A parachute hatch on a small aircraft is sprung open and held shut by one arm on a servo. When the arm turns 90°, the hatch must be free.

Datum: the servo's axis, at the face of its output disc.

- The disc is 12.4 mm across, with two M2 threads 4 mm either side of the axis.
- The hatch's lip rests on the arm's disc-side face. It covers radii from 11 mm outward and is 12 mm wide.
- The wall that carries the lip starts at radius 18 mm, and the arm must swing clear of it.
- Spring, weight and air pull the lip against the arm with 5 N at most, perhaps right at its tip.
- Servo torque: 0.06 N m continuous.
- Damp air, 0 to 40 °C.
- A jammed arm loses the aircraft, so it must not bend.
- We need 100 a year.

The arm is a flat lever, so I cut it by laser from 1.5 mm 6061-T6 sheet and tumble it to take off the burrs. A burr could catch the lip as the arm slides out.

It reaches 17 mm from the axis. That puts 6 mm under the lip and leaves 1 mm to the wall behind. The arm is 6 mm wide with a round tip.

With 5 N at the very tip, the section at the disc's edge sees 5 × 10.8 = 54 N mm. Over 6 × 1.5² / 6 = 2.25 mm³ that is 24 MPa, about a tenth of yield.

The root is a 12.4 mm circle that matches the disc. Two 2.3 mm holes take the M2 screws. Sliding friction at a coefficient of 0.3 needs at most 5 × 0.3 × 17 = 26 N mm, under half the servo's continuous torque.

The model, in CadQuery:

```python
"""Latch arm. It runs along x from the servo's axis. z = 0 is halfway through the sheet, so the disc's face lies at z = -0.75."""

import cadquery as cq

LATCH_REACH = 17
LATCH_ARM, LATCH_SCREW_R = (6.2, 3), 4  # radius at the shaft and at the tip
HORN_T = 1.5

result = (
    cq.Workplane("XY")
    .circle(LATCH_ARM[0])
    .extrude(HORN_T / 2, both=True)
    .pushPoints([(LATCH_REACH / 2 - LATCH_ARM[1] / 2, 0)])
    .slot2D(LATCH_REACH + LATCH_ARM[1], 2 * LATCH_ARM[1])
    .extrude(HORN_T / 2, both=True)
    .pushPoints([(-LATCH_SCREW_R, 0), (LATCH_SCREW_R, 0)])
    .circle(1.15)
    .extrude(HORN_T / 2, both=True, combine="cut")
)
```
